Four M2 cap screws hold a small motor, and on their way they clamp an 18 mm round polycarbonate hub. Their 3.8 mm heads would dent it. Design one piece to go between the heads and the hub.

The hub has a 5 mm hole in its middle and four 2.2 mm wide slots, for screws on a 9 or a 12 mm circle. Each screw is tightened to 0.15 N m. Polycarbonate creeps, so keep the pressure on it below 15 MPa.

The screws are 8 mm long. They also pass 2 mm of hub and 2.5 mm of plate, then enter a thread 3 mm deep with the motor's windings right behind it. The hub can be recessed to suit your outline. We need 8,000 a year, and grams count.

At 0.15 N m an M2 screw pulls about 0.15 / (0.2 x 0.002) = 375 N, so four pull 1,500 N. A 14 mm square with 5 mm corners, less its openings, rests on about 118 mm² of hub. That gives 13 MPa, within the limit.

The thickness is 1 mm. The screws then enter 8 - 2 - 2.5 - 1 = 2.5 mm of the thread and stay off the windings.

Four slots, 2.2 mm wide, run in from the corners and end on the 9 mm circle, so the same piece takes the 12 mm one. Little metal is left beside a slot, and a head presses it with about 70 MPa on the 9 mm circle, and with about 110 MPa on the 12 mm one, where the slot runs right across under it. 7075-T6 carries that easily at a third of steel's weight. The flat outline suits stamping: pierced, blanked, then tumbled to take off the burrs that would cut into the plastic.

The part in build123d (millimetres):

```python
"""Hub washer. Spreads the four motor screws over the hub: at 0.15 N m each they press the polycarbonate with 13 MPa. Its slots take both motor standards"""

from build123d import *

M2_CLEAR = 2.2
MOTOR_CIRCLES = (9, 12)  # the two motor standards, M2
WASHER = 14
WASHER_R = 5
WASHER_T = 1
WASHER_BORE = 3.5

with BuildPart() as washer:
    with BuildSketch():
        RectangleRounded(WASHER, WASHER, WASHER_R)
        Circle(WASHER_BORE / 2, mode=Mode.SUBTRACT)
        with PolarLocations(MOTOR_CIRCLES[0], 4, 45):
            SlotCenterToCenter(MOTOR_CIRCLES[0], M2_CLEAR, mode=Mode.SUBTRACT)
    extrude(amount=WASHER_T)

result = washer.part
```
